Under a robot's wrist body hangs the reducer of its last axis. Design the piece between them. Datum: the wrist centre, z up, with the last axis along z; mm.

The wrist body's face is at z −65, open 49 across on the axis for gears. It has four M4 threads on a 65 circle, at 45°, and 4 mm holes at y ±32.5, one for a dowel and one for a diamond pin. The reducer enters from below and seats at z −80: body 54, 15 deep; flange 74, 6 thick; eight M3 on 64, the first at 22.5°. Its output and the tool flange, 74 across, turn below and need shielding down to z −94.

A gear shaft ends beside the reducer at x −36. It needs a seat from above for a 13 × 5 ball bearing and a spring washer, 0.8 when fitted.

Reducer torque peaks at 18 N m, and 6 kg hangs at z −150. Zero is set by a 3 mm gauge hole at y 41. We need 400 yearly.

Bearing, reducer and dowels must agree closely, and each has its own seat. A casting would still need all of these machined, so the piece is milled from 6061-T6 plate in two set-ups.

It is 29 mm high, from z −65 to −94. The outline wraps a 92 mm circle round the reducer and a 20 mm radius round the shaft's end. A 76 mm bore below the seat clears the turning flange by 1 mm and leaves an 8 mm skirt.

The M4 screws go in from below before the reducer does. Their heads sink 7 mm under its seat and clamp 8 mm of metal, so the reducer covers them. At 45° they fall midway between the M3 threads.

The reducer's body is 15 mm deep and the piece is 15 mm high above the seat, so the body's end meets the wrist's face round its 49 mm opening with no gap. If the body is a few hundredths too long, the flange no longer seats. Both heights are given, so the room has to come from the wrist: its designer is asked for a recess round the opening, 56 mm across and 0.5 mm deep. That leaves 0.5 mm over the body's end, and 2.5 mm of face between the recess and the M4 threads and dowel holes. The 54 mm bore here runs right through and suits it.

The bearing's seat is 5.8 mm deep, for bearing and washer, with a small relief below. The lower edge has a 3 mm chamfer.

The part in CadQuery (millimetres):

```python
"""J6 housing."""

import math
import cadquery as cq

LEAD = 0.5  # lead-in chamfer of seats and spigots
BEARING_PLAY = 0.02
DRILL_POINT = 140
RUN_OUT = 3  # pitches of drilled hole under a blind thread

BEARING_686_D, BEARING_686_WIDTH = 13, 5
WAVE_J6_D, WAVE_J6_BODY = 74, 54
WAVE_J6_CIRCLE, WAVE_J6_COUNT = 64, 8
GEAR_MODULE, J6_PINION_TEETH, J6_WHEEL_TEETH = 1, 28, 44
CHEEK_LEFT = -56
CASE_UNDER = -65
NOSE_D, NOSE_UNDER, J6_SEAT_Z = 92, -94, -80
DROP_X = -GEAR_MODULE * (J6_PINION_TEETH + J6_WHEEL_TEETH) / 2  # the shaft that runs down from J5 to the J6 gears
NOSE_CIRCLE = 65
J6_MARK_D = 3  # the zero gauge has two pins: one goes into this piece, the other into the tool flange
NOSE_EDGE, NOSE_GRIP = 3, 8
NOSE_HEAD_D, NOSE_HOLE_D = 7.5, 4.5
DOWEL_D, DOWEL_DEPTH = 4, 6
J6_MARK_DEPTH = 5
J6_THREAD_D, J6_THREAD_PITCH, J6_THREAD_DEPTH = 3, 0.5, 7
WAVE_FITTED = 0.8
FOOT_SEAT_D = BEARING_686_D + BEARING_PLAY
FOOT_SEAT_DEPTH = BEARING_686_WIDTH + WAVE_FITTED
FOOT_RELIEF_D, FOOT_RELIEF_DEPTH = 10, 1


def above(z):
    """The workplane at a height that looks up."""
    return cq.Workplane("XY", origin=(0, 0, z))


def below(z):
    """The workplane at a height that looks down; its y is the piece's -Y."""
    return cq.Workplane(cq.Plane(origin=(0, 0, z), xDir=(1, 0, 0), normal=(0, 0, -1)))


def turned(profile):
    """A solid of revolution about Z through (radius, z)."""
    return cq.Workplane("XZ").polyline(profile).close().revolve(360, (0, 0, 0), (0, 1, 0))


def drilled(d, depth, core, deep):
    """A hole down from the origin, with a narrower drilled hole and its point under it."""
    point = core / 2 / math.tan(math.radians(DRILL_POINT / 2))
    return turned([
        (0, -deep - point),
        (core / 2, -deep),
        (core / 2, -depth),
        (d / 2, -depth),
        (d / 2, 0.01),
        (0, 0.01),
    ]).val()


def reamed(d, depth):
    return drilled(d, depth, d - 0.2, depth + 1)


# the outline: a band stretched round the nose and the foot of the drop shaft
nose_r, foot_r = NOSE_D / 2, DROP_X - CHEEK_LEFT
nx = (nose_r - foot_r) / DROP_X
ny = math.sqrt(1 - nx**2)

housing = (
    above(NOSE_UNDER)
    .moveTo(nose_r * nx, nose_r * ny)
    .threePointArc((nose_r, 0), (nose_r * nx, -nose_r * ny))
    .lineTo(DROP_X + foot_r * nx, -foot_r * ny)
    .threePointArc((CHEEK_LEFT, 0), (DROP_X + foot_r * nx, foot_r * ny))
    .close()
    .extrude(CASE_UNDER - NOSE_UNDER)
    .faces("<Z")
    .edges()
    .chamfer(NOSE_EDGE)
)

# seats
j6_skirt = above(NOSE_UNDER).circle(WAVE_J6_D / 2 + 1).extrude(J6_SEAT_Z - NOSE_UNDER)
case_r = WAVE_J6_BODY / 2
j6_case_seat = turned([
    (0, J6_SEAT_Z),
    (case_r + LEAD, J6_SEAT_Z),
    (case_r, J6_SEAT_Z + LEAD),
    (case_r, CASE_UNDER + 0.5),
    (0, CASE_UNDER + 0.5),
])
seat_r = FOOT_SEAT_D / 2
foot_bearing_seat = turned([
    (0, CASE_UNDER - FOOT_SEAT_DEPTH),
    (seat_r, CASE_UNDER - FOOT_SEAT_DEPTH),
    (seat_r, CASE_UNDER - LEAD),
    (seat_r + LEAD, CASE_UNDER),
    (0, CASE_UNDER),
]).translate((DROP_X, 0, 0))
foot_bearing_relief = (
    above(CASE_UNDER)
    .center(DROP_X, 0)
    .circle(FOOT_RELIEF_D / 2)
    .extrude(-FOOT_SEAT_DEPTH - FOOT_RELIEF_DEPTH)
)
housing = housing.cut(j6_skirt).cut(j6_case_seat).cut(foot_bearing_seat).cut(foot_bearing_relief)

# screws up into the case
nose_heads = (
    above(J6_SEAT_Z)
    .polarArray(NOSE_CIRCLE / 2, 45, 360, 4)
    .circle(NOSE_HEAD_D / 2)
    .extrude(CASE_UNDER - J6_SEAT_Z - NOSE_GRIP)
)
nose_holes = (
    above(CASE_UNDER - NOSE_GRIP)
    .polarArray(NOSE_CIRCLE / 2, 45, 360, 4)
    .circle(NOSE_HOLE_D / 2)
    .extrude(NOSE_GRIP + 1)
)
housing = housing.cut(nose_heads).cut(nose_holes)

# dowels and the zero mark
dowel = reamed(DOWEL_D, DOWEL_DEPTH)
nose_dowels = (
    above(CASE_UNDER)
    .pushPoints([(0, NOSE_CIRCLE / 2), (0, -NOSE_CIRCLE / 2)])
    .eachpoint(lambda loc: dowel.moved(loc), useLocalCoordinates=True)
)
mark = reamed(J6_MARK_D, J6_MARK_DEPTH)
nose_mark = (
    below(NOSE_UNDER)
    .pushPoints([(0, -41)])
    .eachpoint(lambda loc: mark.moved(loc), useLocalCoordinates=True)
)
housing = housing.cut(nose_dowels).cut(nose_mark)

# threads for the J6 gear's case
thread = drilled(
    J6_THREAD_D,
    J6_THREAD_DEPTH,
    J6_THREAD_D - J6_THREAD_PITCH,
    J6_THREAD_DEPTH + RUN_OUT * J6_THREAD_PITCH,
)
j6_case_threads = (
    below(J6_SEAT_Z)
    .polarArray(WAVE_J6_CIRCLE / 2, 180 / WAVE_J6_COUNT, 360, WAVE_J6_COUNT)
    .eachpoint(lambda loc: thread.moved(loc), useLocalCoordinates=True)
)
housing = housing.cut(j6_case_threads)

result = housing
```
